Each corner of a lifting deck has a hydraulic cylinder and a guide post housing that hang beside a main beam. Design the seat that carries both.

Datum: cylinder axis, x along the beam, y outward.

- Cylinder: 78 mm barrel passing down through the seat, flange 130 x 100 mm on top, four M12 at ±50, ±35 mm. It pushes down with up to 42 kN.
- Guide housing: axis at x = -160 mm, 76 mm body reaching 16 mm down into the seat, 50 mm guide post passing on through, four M8 on a 93 mm circle at 45 degrees. Side load up to 3 kN.
- Pipe clamp: one M6 at x = -80, y = -90 mm.
- Beam: top from y = -155 to -55 mm, with its edges rounded to 20 mm.
- Two 12 mm ribs at x = 80 and -240 mm, level with the beam's top out to y = 74 mm, where they rise above it.

The frame is steel. Two corners are mirror images of the other two. 160 a year.

One flat plate can hold cylinder and guide at a fixed spacing, so I cut it from 20 mm S355 by laser, 340 x 180 mm. It overlaps the beam by 55 mm and ends over both ribs, so it is welded on three sides of the load.

The flat of the beam's top ends 75 mm from the cylinder axis. The axis is only 90 mm from the plate's end, so not all 340 mm share the load: spreading at 45 degrees from the flange, it reaches a strip 180 mm wide. If the ribs carried nothing, 42 kN x 75 mm on a section of 180 x 20 mm would give about 263 MPa, against a yield of 345 MPa for S355 of this thickness. The ribs bring that down.

The barrel passes through an 80 mm hole and the housing sits in one of 78 mm, with 2 mm of play each, so the screws and not the holes set their position. The 20 mm thickness also gives the M12 screws enough thread without nuts underneath.

All holes go right through. The same plate turned over therefore serves the mirrored corners. Threads are cut from a jig after welding, so cylinder and post stay in line.

CAD program (FreeCAD, mm):

```python
"""Lift seat. The origin is the middle of the plate's underside; the cylinder axis, the brief's datum, stands at x = 80, y = 20.

SEAT_X, SEAT_Y, LIFT_X, LIFT_Y, GUIDE_X and PIPE_Y are measured from the vehicle's centre.
"""

import math
import FreeCAD as App
import Part
from FreeCAD import Vector


def four(x, y):
    """The corners of a centred rectangle."""
    return [(x, y), (-x, y), (-x, -y), (x, -y)]


def polar(radius, angle):
    return radius * math.cos(math.radians(angle)), radius * math.sin(math.radians(angle))


def bolt_circle(count, d, start=0, at=(0, 0)):
    return [(at[0] + x, at[1] + y) for x, y in (polar(d / 2, start + 360 * k / count) for k in range(count))]


SEAT_L, SEAT_W, SEAT_T, SEAT_X, SEAT_Y = 340, 180, 20, 570, 650
LIFT_X, LIFT_Y, GUIDE_X = 650, 670, 490
CYLINDER_OD = 78
CYLINDER_SCREWS = four(50, 35)
GUIDE_OD = 76
GUIDE_SCREWS = bolt_circle(4, 93, 45)
PIPE_Y = 580


def shifted(points, at):
    return [(at[0] + x, at[1] + y) for x, y in points]


def holes(d, at):
    """Holes along z, right through."""
    return [Part.makeCylinder(d / 2, SEAT_T + 2, Vector(x, y, -1)) for x, y in at]


SEAT_CYLINDER, SEAT_GUIDE = (LIFT_X - SEAT_X, LIFT_Y - SEAT_Y), (GUIDE_X - SEAT_X, LIFT_Y - SEAT_Y)
SEAT_THREADS = {6: [(0, PIPE_Y - SEAT_Y)], 8: shifted(GUIDE_SCREWS, SEAT_GUIDE), 12: shifted(CYLINDER_SCREWS, SEAT_CYLINDER)}


def make_lift_seat():
    seat = Part.makeBox(SEAT_L, SEAT_W, SEAT_T, Vector(-SEAT_L / 2, -SEAT_W / 2, 0))
    seat = seat.makeFillet(10, [e for e in seat.Edges if e.BoundBox.ZLength > SEAT_T / 2])
    tools = holes(CYLINDER_OD + 2, [SEAT_CYLINDER])
    tools += holes(GUIDE_OD + 2, [SEAT_GUIDE])
    for size, at in SEAT_THREADS.items():
        tools += holes(size, at)
    return seat.cut(tools)


result = make_lift_seat()
Part.show(result)
```
